This upright, 800 a year, closes the end of a plate reader's dark, warm chamber and carries its door and hood. From the drawer's centre line on the deck, x outward and y rearward, deck and hood have M3 screws at y -68 and 90 and a 3 mm pin at y 74, the deck also a screw at y 36, all at x 0; the hood spans y -78 to 100 and rests 58 mm up; drawer and plate pass 116 mm wide, 29 to 48.4 mm up, and the drawer's rear shoulder stops at x -4 with 28 N. The door's back closes on 1 mm felt at x 16.5 and turns down about a 3 mm pin at x 11.5, 13 mm up; its knuckles, 10 × 8 mm, start at y ±40.3, and its spring's 0.8 mm leg points inward at y -6.4, 15.4 mm up.

Drawer opening, hinge and sealing face must agree, so I mill them in one piece from 6061, with every outline cut from the door's side. It is anodised black against stray light.

The wall is 8 mm thick, which puts its inner face at x -4 as the drawer's stop and leaves room for threads and pins in its edges. The opening is 120 × 25 mm, from 28 mm up: 2 mm clear of the drawer at each side and 1 mm below.

A rim round the opening stands 11.5 mm out from the wall and carries the felt. The hinge thus fits below the rim, behind the door. A knuckle's corner turns at √(5² + 4²) = 6.4 mm, and the wall is 7.5 mm from the axis.

Two lugs, 10 mm wide, hold the pin in 3.1 mm holes drilled in line. They reach 3.3 mm past the axis; their corners, at 4.7 mm, stay inside the 5 mm at which the door's back turns. A 0.9 mm hole takes the spring's leg.

The model, in FreeCAD:

```python
"""Door frame. The solid's x and z are the brief's; its y is 126 mm more than the brief's."""

import FreeCAD as App
import Part
from FreeCAD import Vector
from math import acos, atan2, degrees, hypot

DECK = 60
DOWEL_TIGHT = 2.98
DOWEL_SLIP = 3.03
MID_Y = 126  # the drawer's centre line
HOOD_X = (32, 412)
HOOD_Y = (48, 226)
HOOD_Z = 118
END_T = 8
END_XS = (HOOD_X[0] + END_T / 2, HOOD_X[1] - END_T / 2)
END_SCREWS = (58, 162, 216)
HOOD_SCREWS = (58, 216)
WALL_DOWEL = 200
DOOR_X = 424.5
HINGE = (419.5, MID_Y, 73)
LUG_Y = (30, 40)
WIRE_D = 0.8
COIL_R = 2.4
COILS = 14
COIL_PITCH = 0.9
LEG_TIP = (DOOR_X - HINGE[0] - WIRE_D / 2, -5)
LEG_ANGLE = degrees(atan2(LEG_TIP[1], LEG_TIP[0]) + acos(COIL_R / hypot(*LEG_TIP)))
COIL_TURN = 360 * COILS + 90 - LEG_ANGLE
COIL_L = COIL_TURN / 360 * COIL_PITCH


def block(xs, ys, zs):
    """A box between two values on each axis."""
    corner = Vector(min(xs), min(ys), min(zs))
    return Part.makeBox(abs(xs[1] - xs[0]), abs(ys[1] - ys[0]), abs(zs[1] - zs[0]), corner)


def span(size, middle=0):
    return middle - size / 2, middle + size / 2


def peg(d, start, end):
    """A round peg from one point to another."""
    axis = Vector(*end) - Vector(*start)
    return Part.makeCylinder(d / 2, axis.Length, Vector(*start), axis)


def holes(ys, d, zs):
    """Upright pegs on the plate's middle plane, to cut away."""
    return [peg(d, (0, y, zs[0]), (0, y, zs[1])) for y in ys]


def prism(corners, xs):
    """An outline of (y, z) or (y, z, radius) corners, drawn along x."""
    points = [Vector(xs[0], c[0], c[1]) for c in corners]
    solid = Part.Face(Part.makePolygon(points + points[:1])).extrude(Vector(xs[1] - xs[0], 0, 0))
    for y, z, r in [c for c in corners if len(c) == 3]:
        middle = Vector(sum(xs) / 2, y, z)
        solid = solid.makeFillet(r, [e for e in solid.Edges if e.CenterOfMass.distanceToPoint(middle) < 0.01])
    return solid


def bulkhead():
    high = HOOD_Z - DECK
    a, b = HOOD_Y[0] + 0.3, HOOD_Y[1] - 0.3
    plate = prism([(a, 0), (b, 0), (b, high, 3.5), (a, high, 3.5)], span(END_T))
    cuts = holes(END_SCREWS, 3, (0, 10))
    cuts += holes(HOOD_SCREWS, 3, (high - 10, high))
    cuts += holes([WALL_DOWEL], DOWEL_SLIP, (0, 6))
    cuts += holes([WALL_DOWEL], DOWEL_TIGHT, (high - 6, high))
    return plate.cut(cuts)


def frame_rim(shape, xs):
    """The raised rim round the drawer's way."""
    rim = prism([(MID_Y - 68, 22, 3), (MID_Y + 68, 22, 3), (MID_Y + 68, 58, 3), (MID_Y - 68, 58, 3)], xs)
    way = prism([(MID_Y - 60, 28, 3.5), (MID_Y + 60, 28, 3.5), (MID_Y + 60, 53, 3.5), (MID_Y - 60, 53, 3.5)], (-END_T, 20))
    return shape.fuse(rim).removeSplitter().cut(way)


x, z = HINGE[0] - END_XS[1], HINGE[2] - DECK
frame = bulkhead()
for s in (-1, 1):
    frame = frame.fuse(block((END_T / 2, x + 3.3), [MID_Y + s * y for y in LUG_Y], (z - 3.3, 24)))
frame = frame_rim(frame, (END_T / 2, DOOR_X - 1 - END_XS[1])).removeSplitter()

roots = [
    e for e in frame.Edges
    if e.BoundBox.YLength < 0.01
    and abs(e.CenterOfMass.z - 22) < 0.1
    and abs(e.CenterOfMass.y - MID_Y) < LUG_Y[1] + 1
]
frame = frame.makeFillet(3, roots)

near, far = span(2 * LUG_Y[1], MID_Y)
frame = frame.cut(peg(3.1, (x, near, z), (x, far, z)))
leg_y, leg_z = MID_Y - COIL_L / 2, z + COIL_R
frame = frame.cut(peg(0.9, (-END_T / 2, leg_y, leg_z), (END_T / 2, leg_y, leg_z)))

result = frame
Part.show(result)
```
